A sloping display panel stands in front of a printer's base on two upright supports, of which this is one; 200 are made a year. Heights are from the bench and depths from the front wall's outer face: the panel's back meets the bench 57.6 mm out and rises toward the wall at 50° for 79 mm, with a 24 x 6 mm slot centred 38 mm up the slope and an M4 hole at 57 mm. The wall has an M4 hole 27 mm up, with 9 x 6 mm slots 12.5 mm above and below it, and a 6 mm thick plate lies on the wall from 47 mm upward, where the support must go round it. Panel and wall are 6 mm thick, and the M4 screws through them are 20 mm long. A finger pressing the display pushes with about 20 N.

The push on the panel runs down the slope's normal into the wall and bench, in the plane of an upright plate. Routed 6 mm MDF carries 20 N there easily.

The sloping edge has a 24 mm tenon that locates the panel, and a T-slot for the screw that pulls it on. The wall edge has two 9 mm tenons with a T-slot between them.

As drawn, the two T-slots come within 2.0 mm of each other, and the upper corner with its wall tenon hangs on that neck. At 23 MPa the neck bears 23 x 6 x 2.0² / 6 = 92 N mm, so about 4 N at the top edge, 24 mm away, snaps the corner off before the support is mounted. Before it is made, the panel's T-slot must be cut 11 mm deep instead of 15, and its screw be an M4 x 16; this leaves a neck of 5.4 mm, which bears seven times as much.

At 46.85 mm the back edge steps forward by 6.15 mm, which leaves 0.15 mm of play round the plate on the wall. The step's inner corner is relieved so that the cutter's radius does not touch that plate.

The sloping edge begins 6 mm up the slope from the panel's foot, and a short upright edge runs down to the bench. Taken to the bench, it would end in a sharp 50° point, which breaks easily in MDF. The top stops 6 mm short of the panel's upper edge.

The part in FreeCAD (millimetres):

```python
"""Display cheek, seen from its side: x runs toward the wall, whose outer face is at x = -207, and y is the height above the bench."""

import math
import FreeCAD as App
import Part
from FreeCAD import Vector

SIDES = (-1, 1)
RIGHT = 270
T = 6
PLAY = 0.15
RELIEF_R, RELIEF_IN = 1.1, 0.7  # corner reliefs for the 2 mm router bit
TENON = 9
TENON_AT = 12.5
TEE_WIDTH, TEE_DEPTH, TEE_NUT_AT = 4.2, 15, 5.5
NUTS = {2: (4, 1.6), 3: (5.5, 2.4), 4: (7, 3.2), 5: (8, 4.7), 8: (13, 6.8)}  # ISO 4032: across flats, height
FRONT_Y = -201
Y_KEEPER_Z = 47
PANEL, PANEL_SLOPE, PANEL_FOOT_Y = (175, 79), 50, -264.6
PANEL_SCREW_AT = 57
PANEL_TENON_AT = 38
PANEL_TENON = 24
PANEL_WALL_SCREW_Z = 27


def at(x, y, angle=0):
    return App.Placement(Vector(x, y, 0), App.Rotation(Vector(0, 0, 1), angle))


def outline(*points):
    """A plate with the polygon through the points as its outline."""
    corners = [Vector(x, y, 0) for x, y in points]
    return Part.Face(Part.makePolygon(corners + corners[:1])).extrude(Vector(0, 0, T))


def hole(d, x, y):
    cylinder = Part.makeCylinder(d / 2, T, Vector(x, y, 0))
    cylinder.rotate(Vector(x, y, 0), Vector(0, 0, 1), 90)  # the seam goes to the open side of the relief
    return cylinder


def tenon(plate, length, *places):
    """A tenon on an edge, with relieved roots."""
    for place in places:
        matrix = place.toMatrix()
        block = Part.makeBox(length, T, T, Vector(-length / 2, 0, 0))
        plate = plate.fuse(block.transformed(matrix)).removeSplitter()
        for s in SIDES:
            relief = hole(2 * RELIEF_R, s * (length / 2 + RELIEF_IN), RELIEF_IN)
            plate = plate.cut(relief.transformed(matrix))
    return plate


def tee_slot(plate, place):
    """The way of an M4 screw into an edge, and the pocket of its nut."""
    flats, height = (v + 0.2 for v in NUTS[4])
    w, f = TEE_WIDTH / 2, flats / 2
    near = -TEE_NUT_AT
    middle = near - RELIEF_R
    relief_end = near - 2 * RELIEF_R
    far = near - height - RELIEF_R
    right = [Vector(f, relief_end, 0), Vector(f, far, 0), Vector(w, far, 0), Vector(w, -TEE_DEPTH, 0)]
    left = [Vector(-p.x, p.y, 0) for p in reversed(right)]
    top = [
        Vector(-f, near, 0),
        Vector(-w, near, 0),
        Vector(-w, TEE_DEPTH, 0),
        Vector(w, TEE_DEPTH, 0),
        Vector(w, near, 0),
        Vector(f, near, 0),
    ]
    bottom = right + left
    edges = [Part.LineSegment(a, b).toShape() for a, b in zip(top, top[1:])]
    edges.append(Part.Arc(top[-1], Vector(f + RELIEF_R, middle, 0), bottom[0]).toShape())
    edges += [Part.LineSegment(a, b).toShape() for a, b in zip(bottom, bottom[1:])]
    edges.append(Part.Arc(bottom[-1], Vector(-f - RELIEF_R, middle, 0), top[0]).toShape())
    slot = Part.Face(Part.Wire(edges)).extrude(Vector(0, 0, T))
    return plate.cut(slot.transformed(place.toMatrix()))


def edge_joint(plate, place):
    """The usual joint on the plate that butts: a T-slot between two tenons."""
    plate = tenon(plate, TENON, place * at(-TENON_AT, 0), place * at(TENON_AT, 0))
    return tee_slot(plate, place)


def on_slope(length):
    """The x and y of a place on the panel's back, by its distance up the slope."""
    return PANEL_FOOT_Y + length * math.cos(math.radians(PANEL_SLOPE)), length * math.sin(math.radians(PANEL_SLOPE))


wall, top, step = FRONT_Y - T, on_slope(PANEL[1] - T), Y_KEEPER_Z - PLAY
cheek = outline((on_slope(T)[0], 0), (wall, 0), (wall, step), (wall - T - PLAY, step), (wall - T - PLAY, top[1]), top, on_slope(T))
cheek = cheek.cut(hole(2 * RELIEF_R, wall - T - PLAY + RELIEF_IN, step + RELIEF_IN))
cheek = edge_joint(cheek, at(wall, PANEL_WALL_SCREW_Z, RIGHT))
cheek = tenon(cheek, PANEL_TENON, at(*on_slope(PANEL_TENON_AT), PANEL_SLOPE))
cheek = tee_slot(cheek, at(*on_slope(PANEL_SCREW_AT), PANEL_SLOPE))

result = cheek.removeSplitter()
Part.show(result)
```
